Needed: 60 a year of a spacer that ties the top of a battery rack together, two in each underwater vehicle.

The rack hangs from a thick end plate. A 3 mm disc closes its other end, and a tray joins the two at the bottom.

- Distance between the plate's face and the disc: 248 mm, the same for both spacers.
- The plate has M6 threads 11.5 mm deep, 72 mm to each side of the axis and 76 mm above it.
- The disc has 6.6 mm holes opposite, and takes M6 x 12 screws from outside.
- The surrounding bore has a radius of 116 mm.
- When the rack is drawn out and held by its plate, half of its 11 kg hangs at the disc: 27 N on each spacer. Tray and disc keep both ends square.
- The disc may then sag 1.5 mm at most.
- Dry air inside the hull.

Sag sets the diameter. With both ends held square, a 10 mm aluminium rod gives 27 x 248³ / (12 x 69,000 x 491) = 1.0 mm. An 8 mm rod would sag 2.5 mm. Bending is 3.35 N m at the ends, or 34 MPa in the full section, so 6061-T6 is ample and light.

I turn the rod in one piece, with a 10 mm long M6 stud on one end and an M6 thread 13 mm deep in the other. A relief of 4.6 mm diameter behind the stud lets the shoulder seat flat. That shoulder must stay closed, or the relief would take the bending. It needs about 2 kN of preload, which is 120 MPa in the relief.

A round rod gives a spanner no hold, so a 3 mm cross hole near the free end takes a tommy bar.

The model, in FreeCAD:

```python
"""Battery rod."""

import math
import FreeCAD as App
import Part
from FreeCAD import Vector

PITCH = 1  # M6
ROD_D = 10
TRAY_L = 248
STUD = 10  # M6 stud
ROD_TAP = 13
RELIEF_W, RELIEF_R = 2.5, 2.3


def turn(points):
    """Revolves a section of (radius, length along the axis) points."""
    corners = [Vector(r, 0, z) for r, z in points]
    face = Part.Face(Part.makePolygon(corners + corners[:1]))
    return face.revolve(Vector(0, 0, 0), Vector(0, 0, 1), 360)


def tapped(z, m, depth, pitch):
    """A tapped hole that goes down from z, with its drill point and its thread at the major diameter."""
    r = (m - pitch) / 2
    drilled = round(depth + 1.6 * pitch, 1)
    lead = 0.6
    return turn([
        (0, z - drilled - r * math.tan(math.radians(31))),
        (r, z - drilled),
        (r, z - depth),
        (m / 2, z - depth),
        (m / 2, z + lead),
        (0, z + lead),
    ])


rod = turn([
    (0, -STUD),
    (2.3, -STUD),
    (3, 0.7 - STUD),
    (3, -RELIEF_W),
    (RELIEF_R, -RELIEF_W),
    (RELIEF_R, 0),
    (ROD_D / 2, 0),
    (ROD_D / 2, TRAY_L - 0.5),
    (ROD_D / 2 - 0.5, TRAY_L),
    (0, TRAY_L),
])

# The M6 end, and a cross hole for a tommy bar.
rod = rod.cut(tapped(TRAY_L, 6, ROD_TAP, PITCH))
rod = rod.cut(Part.makeCylinder(3 / 2, ROD_D + 2, Vector(-ROD_D / 2 - 1, 0, TRAY_L - 28), Vector(1, 0, 0)))

result = rod
Part.show(result)
```
